The outer skin of a vacuum oven's door frames the window and carries the handle, hinges and light socket. A floating glass pane takes the vacuum load, not this part.

- Datum: window centre on the front face; x to the right, y up.
- Clear window: 390 × 322 mm, corners R14.
- Handle bush, 16 mm in diameter, through the face at x = -265, y = 20.
- Hinge axis at x = 266, 10 mm behind the face. The bushes, 12 mm in diameter, are held in steel blocks inside the door. Their 1 mm flanges run between hinge plates 508.4 mm apart.
- Light socket, M16 thread, in the right side at y = -180, 15 mm behind the face.
- A flat back plate closes the door, its outer face 29.4 mm behind the front.
- A control panel begins at x = -299.5.
- A door stay pulls up to 584 N, horizontally, about 11 mm above the bottom edge.
- Outside below 70 °C, wiped with alcohol; 800 a year.

The skin is a shallow pan, folded from one 1.2 mm DC01 sheet and powder coated. At 800 a year, laser cutting and folding avoid a press tool.

It measures 566 × 506 mm. The height leaves room for both bush flanges and 0.4 mm of end play between the hinge plates. The width puts 17 to 18 mm of metal outside the handle and hinge axes and stays clear of the control panel.

The window leaves a frame only 88 to 92 mm wide, so all four edges are folded back 29.4 mm. These flanges stiffen the frame and hide the back plate's edge. The stay's pull runs along the bottom flange and close to it, so the thin sheet takes it mostly in its own plane. Top and bottom flanges fit between the side ones with 0.2 mm gaps, and a small bend relief stays open at each corner.

The hinge holes are 12.3 mm, loose round the bushes, so the blocks and not the sheet edges locate the pins. Handle bush and socket each get 16.2 mm.

The model, in OpenSCAD:

```openscad
// Door pan.

$fn = 96;

PANEL_PLAY = 0.3;
HEIGHT = 552;
FOOT_H = 32;
MID_Z = (FOOT_H + HEIGHT) / 2;
PAN_T = 1.2;
AXIS_X = 428;
DOOR_W = 566;
DOOR_H = 506;
DOOR_ROOM = 27;
DOOR_Y = -58;
DOOR_D = DOOR_ROOM + 2 * PAN_T;
WINDOW_W = 390;
WINDOW_H = 322;
WINDOW_R = 14;
PIN_X = 694;
PIN_Y = -48;
HINGE_BUSH_D = 12;
HANDLE_X = 163;
HANDLE_Z = 312;
LATCH_BUSH_D = 16;
PLUG_Y = -43;
PLUG_Z = 112;
SOCKET_HOLE = 16.2;
eps = 0.1;

module oblong(w, h, r) {
    hull()
        for (x = [-1, 1], y = [-1, 1])
            translate([x * (w / 2 - r), y * (h / 2 - r)])
                circle(r);
}

// A block with its top on y = 0 and its two top corners rounded
module arch(w, depth, r) {
    hull() {
        for (s = [-1, 1])
            translate([s * (w / 2 - r), -r])
                circle(r);
        translate([-w / 2, -depth])
            square([w, 1]);
    }
}

// A U section, open downwards, with bends of inside radius t
module trough(w, depth, t) {
    difference() {
        arch(w, depth, 2 * t);
        translate([0, -t])
            arch(w - 2 * t, depth - t + eps, t);
    }
}

// A trough along z whose floor and bends are shorter than its legs
module folded(w, depth, t, leg_l, floor_l) {
    difference() {
        linear_extrude(leg_l, center = true)
            trough(w, depth, t);
        for (s = [0, 1])
            mirror([0, 0, s])
                translate([-w / 2 - 1, -2 * t - 0.5, floor_l / 2])
                    cube([w + 2, 2 * t + 0.5 + 1, leg_l]);
    }
}

// A sheet with its face on z = 0 and four flanges folded down, lapped at the corners.
module pan(w, h, depth, t) {
    rotate([90, 0, 0])
        folded(w, depth, t, h, h - 4 * t);
    rotate([90, 0, 90])
        folded(h, depth, t, w - 2 * t - 0.4, w - 4 * t);
}

SPINDLE_IN_DOOR = [HANDLE_X - AXIS_X, HANDLE_Z - MID_Z];

// A small bend relief stays open at each corner
pin = [PIN_X - AXIS_X, DOOR_Y - PIN_Y];

difference() {
    pan(DOOR_W, DOOR_H, DOOR_D, PAN_T);

    // Window and latch spindle
    translate([0, 0, -PAN_T - eps])
        linear_extrude(PAN_T + 2 * eps) {
            oblong(WINDOW_W, WINDOW_H, WINDOW_R);
            translate(SPINDLE_IN_DOOR)
                circle(d = LATCH_BUSH_D + 0.2);
        }

    // Hinge pins, through both the upper and the lower flange
    translate([pin[0], 0, pin[1]])
        rotate([90, 0, 0])
            cylinder(d = HINGE_BUSH_D + PANEL_PLAY, h = 2 * DOOR_H, center = true);

    // Socket, through one side flange
    translate([0, PLUG_Z - MID_Z, DOOR_Y - PLUG_Y])
        rotate([90, 0, 90])
            cylinder(d = SOCKET_HOLE, h = DOOR_W);
}
```
